- Purpose: hold the lower end of a gas spring that helps a lid open.
- Datum: the centre of the spring's lower ball, projected onto the lug's outer face; y up.
- The ball stands 11 mm out from that face, on a plate 20 wide. The plate has two M5 nuts, 20 and 38 mm above the ball.
- Below, the lug stands on a flat stainless steel beam whose top is at y = -65.
- The skirt of the fixed cover behind the lid hangs 22 mm outside the lug's outer face.
- Force: a 100 N spring, which pushes with about 130 N when compressed; its direction changes as the lid swings.
- Damp and dusty.
- Needed: 80 a year.

A 100 N spring asks little, so a flat strip is enough and no fold is needed. It is laser-cut from 4 mm stainless, which welds straight to a stainless frame.

The lug stands 118 mm tall on a straight foot, 30 mm wide for a decent weld. If the whole force acts sideways at the ball, the foot sees 130 x 65 = 8.5 N m, or 14 N/mm². The ball's offset of 13 mm from the strip's middle adds at most 21 N/mm².

Two 5.5 mm holes, at 20 and 38 mm, let screws enter from the inner side into the ball plate's nuts. The spring can thus be changed without welding. The top is rounded about the upper hole, so no corner catches a sleeve or a lead.

The model, in build123d:

```python
"""Stay lug. Its outer face lies on z = 0, with y up; the gas spring's lower ball is centred at (0, 0, -11)."""

from build123d import *

FLAT_BOX = (80, 30, 2)
CLEAR = {3: 3.2, 5: 5.5, 6: 6.6, 8: 9, 10: 11, 12: 13}  # clearance holes by thread
SLEEPER_TOP = FLAT_BOX[1]
DRIVE_TOP = 515
COVER_T = 2
HINGE_AXIS = 3
STAY_SCREWS = (20, 38)
STAY_FOOT = (-210, -425)
STAY_LUG = (30, 4)
HINGE_Z = DRIVE_TOP + COVER_T + HINGE_AXIS


def holes(d, places, depth=None):
    """Drills the piece being built down each place's z: right through, or depth deep."""
    with Locations(*places):
        Cylinder(d / 2, depth or 1000, align=(Align.CENTER, Align.CENTER, Align.MAX if depth else Align.CENTER), mode=Mode.SUBTRACT)


width, thickness = STAY_LUG
with BuildPart() as lug:
    with BuildSketch():
        with Locations((0, STAY_SCREWS[-1])):
            Circle(width / 2)
            Rectangle(width, HINGE_Z + STAY_FOOT[1] + STAY_SCREWS[-1] - SLEEPER_TOP, align=(Align.CENTER, Align.MAX))
    extrude(amount=thickness)
    holes(CLEAR[5], [(0, y) for y in STAY_SCREWS])

result = lug.part
```
